The head of a small gas burner is a ported cap closed from below by this part. Gas and air come up through its middle. Heights are from its underside.

- Mixing tube: a stainless spigot 13 mm across and 1.5 mm long, rising from a 15 mm shoulder. The joint is permanent and gas-tight.
- Cap: 0.6 mm stainless, 50 mm inside where it goes over this part, with its top 20.5 mm up. The edge of the lowest flame ports is 9.7 mm up. The cap's edge is rolled in underneath, and a step inside it will rest on this part's rim.
- A cup of woven wire gauze, 48.8 mm outside, hangs inside the cap behind the ports. Its edge must be held so that no flame gets round it.
- Reaches about 350 °C.
- It carries only the cap, and must not shed it when hot.
- 3,000 a year.

A shallow cup, mouth up, does all three jobs. Its wall fills the space between cap and gauze: 50 mm outside and 48.8 mm inside, which makes the sheet 0.6 mm. The gauze stands inside the wall, so its edge is boxed in.

The wall is 8 mm high. That gives the cap a rim to sit on and stays 1.7 mm below the lowest ports. The bottom corner has a 2 mm inside radius, which draws without tearing and gives the cap's edge a curve to be rolled round. The cap is then held mechanically and does not depend on a fit that loosens with heat.

The central hole is 13.1 mm. The spigot stands 0.9 mm through the sheet, enough for a weld round its end.

Stainless 304 stands 350 °C and welds to the tube. The cup is drawn and trimmed, and the hole is pierced afterwards so that drawing doesn't pull it out of shape.

The part in CadQuery (millimetres):

```python
"""Burner base."""

import cadquery as cq

CAP_D = 50
CAP_T = 0.6
CAP_CORNER = 2
BASE_H = 8
MIXER_SPIGOT_D = 13

base = (
    cq.Workplane("XY")
    .circle(CAP_D / 2)
    .extrude(BASE_H)
    .faces("<Z")
    .edges()
    .fillet(CAP_CORNER + CAP_T)
    .faces(">Z")
    .shell(-CAP_T)
    .faces("<Z")
    .workplane(origin=(0, 0, 0))
    .hole(MIXER_SPIGOT_D + 0.1)
)

result = base
```
